Removable floor of a pool robot's suction room, with its intakes and filters. Datum: centre of the chassis's lower edge; x travel, y across, z up, in mm.

- Chassis: 290 × 348 outside, 284 × 342 inside. At x 0 its walls step in to y ±162.75, each with a window 33 wide and its sill at z 9.
- The tracks start at y ±176; fingers must reach the release.
- Intakes under both filters, x ±100, for 16 m³/h in all.
- Intake doors: Ø4 pins, 250 long, at x ±87.2, z 14.5; they shut on a face at z 13.5.
- Filter holders: feet at z 17, 3.5 screws at (±100, ±132).
- Filter panels: 250 long, 4.2 thick, feet on z 0 at x ±100 ±26, leaning in by 6°.
- Motor unit over the lid: its flange ends at y ±153, z 29 to 37. Its guard, 122 × 300, has its underside at z 9.5, with screw heads down to z 6.6 at (±50, ±162).
- Load: 130 N of water and 10 N of dirt, until drained.
- Shaded pool water. No tools. 20,000 a year.

Opening by hand and cheaply means catches moulded into the lid. ABS is springy enough, and the lid lies in shade.

Each catch is a leg 29 mm wide and 2.6 mm thick that hangs from the roof of a stiff pocket. Its barb hooks 2 mm over the chassis's sill. Its 70 N share of the load acts 3.4 mm outside the leg's middle. That gives about 8 MPa (70 / 78 + 70 × 3.4 / 34) and presses the barb outward, not open. A tab below lets a finger press it in.

Two slots of 16 × 226 mm draw the water in at 0.6 m/s, enough to lift sand. Their throats stand 13.5 mm high and give the doors a seat.

The plate is only 3 mm thick. Throats, grooves and ribs stiffen it against the water's weight. A rim 7 mm high enters the chassis, and grooves hold the panels' feet.

The part in CadQuery (millimetres):

```python
"""Bottom lid. Z is up from the pool floor: the brief's z 0 is z 15 here."""

import math
import cadquery as cq

SIDES = (1, -1)
DRAFT, FINE_DRAFT = 1, 0.6
FAR = 600  # reach of cutters
SMALL_PILOT = 2.9
SMALL_BOSS = 7.5
WALL = 3
PLAY = 0.3
CHASSIS_X = 145
CHASSIS_Y = 174
CHASSIS_Z = 15
ROOM_X = 141.7
ROOM_Y = 170.5
CATCH_WIDTH, CATCH_WALL, CATCH_BITE, CATCH_SLIT = 29, 2.6, 2, 6
CATCH_TAB_Z, CATCH_Z, CATCH_ROOF_Z, CATCH_BACK_Y = 7, 24, 54, 155.4
KEEPER_Y = 162.5
LID_Z, LID_RIM, RIB = 12, 8, 2.2
FILTER_X = 100
FILTER_Y = 125
FILTER_HALF = 26
FILTER_LEAN = 6
HOLDER_Z = 32
HOLDER_SCREW_Y = 132
INTAKE, INTAKE_Z = (16, 226), 28.5
DOOR_X = -12.8
DOOR_Z = 29.5
DOOR_PIN = 4
PANEL_THICK = 4.2


def tan(angle):
    return math.tan(math.radians(angle))


def boss(d, height, draft, at):
    """A round boss or core pin that stands at a point (hangs, if height is negative) and narrows by its draft."""
    length = abs(height)
    return cq.Workplane(obj=cq.Solid.makeCone(d / 2, d / 2 - length * tan(draft), length, cq.Vector(*at), cq.Vector(0, 0, height / length)))


def block(width, length, height, at, draft=DRAFT, corner=0):
    """A rectangle centred at a point and drawn up (down, if height is negative), which narrows by the draft."""
    x, y, z = at
    if height < 0:  # start from the low end
        spread = height * tan(draft)
        width, length = width + 2 * spread, length + 2 * spread
        corner = corner + spread if corner else 0
        z, height, draft = z + height, -height, -draft
    outline = cq.Sketch().rect(width, length)
    if corner:
        outline = outline.vertices().fillet(corner).reset()
    return cq.Workplane("XY", origin=(x, y, z)).placeSketch(outline).extrude(height, taper=draft)


def band(width, z, height, draft):
    """A bar along the whole of Y, which narrows upward by the draft."""
    low, high = width / 2, width / 2 - height * tan(draft)
    return (
        cq.Workplane("XZ")
        .polyline([(-low, z), (low, z), (high, z + height), (-high, z + height)])
        .close()
        .extrude(FAR / 2, both=True)
    )


def holder_half(z):
    """Half the width of a filter holder at a height."""
    return FILTER_HALF - (z - CHASSIS_Z) * tan(FILTER_LEAN)


CATCH_Y, BARB_Y = KEEPER_Y - 0.2, KEEPER_Y + 0.25 + CATCH_BITE
CATCH_FACE = [(BARB_Y, CATCH_Z + PLAY), (BARB_Y, CATCH_Z + 1.3), (CATCH_Y - 0.2, CATCH_Z + 8.5), (CATCH_Y - 0.7, CATCH_ROOF_Z)]
CATCH_LEG = [(CATCH_Y - 2.3, CATCH_TAB_Z), (CATCH_Y - 0.3, CATCH_TAB_Z), (CATCH_Y, CATCH_Z + PLAY), *CATCH_FACE, (CATCH_Y - 0.7 - CATCH_WALL, CATCH_ROOF_Z)]
CATCH_POCKET = [(CATCH_BACK_Y - RIB, CHASSIS_Z), (CATCH_Y, CHASSIS_Z), CATCH_FACE[-1], (CATCH_Y - 0.8, CATCH_ROOF_Z + WALL), (CATCH_BACK_Y - RIB + 0.8, CATCH_ROOF_Z + WALL)]
CATCH_ROOM = [(CATCH_BACK_Y, LID_Z), (CHASSIS_Y + 0.1, LID_Z), (CHASSIS_Y, CHASSIS_Z), (BARB_Y + 1, CHASSIS_Z), *CATCH_FACE, (CATCH_BACK_Y + 0.8, CATCH_ROOF_Z)]


def catch_form(outline, width, draft):
    """An outline drawn out to a width, which narrows upward by the draft."""
    form = cq.Workplane("YZ").polyline(outline).close().extrude(width, both=True)
    return form.intersect(band(width, CATCH_TAB_Z - 1, CATCH_ROOF_Z, draft))


def catch_room():
    return catch_form(CATCH_ROOM, CATCH_WIDTH + 2 * CATCH_SLIT, DRAFT)


def filter_bed():
    """What stands on the lid under the +X filter."""
    # throat of the intake
    bed = block(INTAKE[0] + 2 * RIB, INTAKE[1] + 2 * RIB, CHASSIS_Z - INTAKE_Z, (FILTER_X, 0, INTAKE_Z), -DRAFT, corner=3)
    for side in SIDES:  # end walls, with a notch for the door's pin
        bed = bed.union(
            cq.Workplane("XY", origin=(FILTER_X, side * (FILTER_Y - 1), CHASSIS_Z))
            .rect(2 * holder_half(CHASSIS_Z), 3.3)
            .workplane(offset=HOLDER_Z - CHASSIS_Z)
            .rect(2 * holder_half(HOLDER_Z), 3)
            .loft(ruled=True)
        )
    bed = bed.cut(
        cq.Workplane("XZ")
        .center(FILTER_X + DOOR_X, DOOR_Z + 5)
        .slot2D(10 + DOOR_PIN + PLAY, DOOR_PIN + PLAY, 90)
        .extrude(FILTER_Y + 1, both=True)
    )
    for side in SIDES:
        screw = (FILTER_X, side * HOLDER_SCREW_Y, HOLDER_Z)
        bed = bed.union(boss(SMALL_BOSS - 0.5, CHASSIS_Z - HOLDER_Z, -DRAFT, screw))
        bed = bed.cut(boss(SMALL_PILOT, CHASSIS_Z - HOLDER_Z, FINE_DRAFT, screw))
    # grooves for the panels' lower edges
    outer_x = FILTER_HALF + PANEL_THICK + 0.1 + RIB
    outer_y = FILTER_Y + PLAY + RIB
    inner_x = FILTER_HALF - RIB
    for side in SIDES:
        bed = bed.union(block(RIB, 2 * outer_y, 5, (FILTER_X + side * (outer_x - RIB / 2), 0, CHASSIS_Z)))
        for end in SIDES:
            at = (FILTER_X + side * (outer_x + inner_x) / 2, end * (outer_y - RIB / 2), CHASSIS_Z)
            bed = bed.union(block(outer_x - inner_x, RIB, 5, at))
        at = (FILTER_X + side * (holder_half(CHASSIS_Z + 5) - RIB / 2), 0, CHASSIS_Z)
        bed = bed.union(block(RIB, 2 * FILTER_Y - 2, 5, at))
    return bed


def make_bottom_lid():
    lid = (
        cq.Workplane("XY", origin=(0, 0, LID_Z))
        .rect(2 * CHASSIS_X, 2 * CHASSIS_Y - 1)
        .extrude(CHASSIS_Z - LID_Z)
        .edges("|Z")
        .fillet(4)
    )
    # rim that enters the chassis, and ribs
    height = LID_RIM - 1
    floor = (0, 0, CHASSIS_Z)
    rim = (
        block(2 * ROOM_X, 2 * ROOM_Y, height, floor, corner=4)
        .cut(block(2 * (ROOM_X - RIB), 2 * (ROOM_Y - RIB), height, floor, -DRAFT, corner=2))
        .cut(band(60, CHASSIS_Z, height, -DRAFT))
    )
    for x in (-30, 30):
        rim = rim.union(block(RIB, 2 * ROOM_Y - 2, height, (x, 0, CHASSIS_Z)))
    for y in (-105, -35, 35, 105):
        rim = rim.union(block(2 * (FILTER_X - FILTER_HALF - PANEL_THICK - 1), RIB, height, (0, y, CHASSIS_Z)))
    lid = lid.union(rim)

    bed = filter_bed()
    pocket = catch_form(CATCH_POCKET, CATCH_WIDTH + 2 * (CATCH_SLIT + RIB), DRAFT)
    room = catch_room()
    leg = catch_form(CATCH_LEG, CATCH_WIDTH, -FINE_DRAFT)
    for angle in (0, 180):
        turn = (0, 0, 0), (0, 0, 1), angle
        lid = (
            lid.union(bed.rotate(*turn))
            .union(pocket.rotate(*turn))
            .cut(room.rotate(*turn))
            .union(leg.rotate(*turn))
        )
    for side in SIDES:
        lid = lid.cut(block(*INTAKE, LID_Z - INTAKE_Z, (side * FILTER_X, 0, INTAKE_Z), -2, corner=2))
    return lid


result = make_bottom_lid()
```
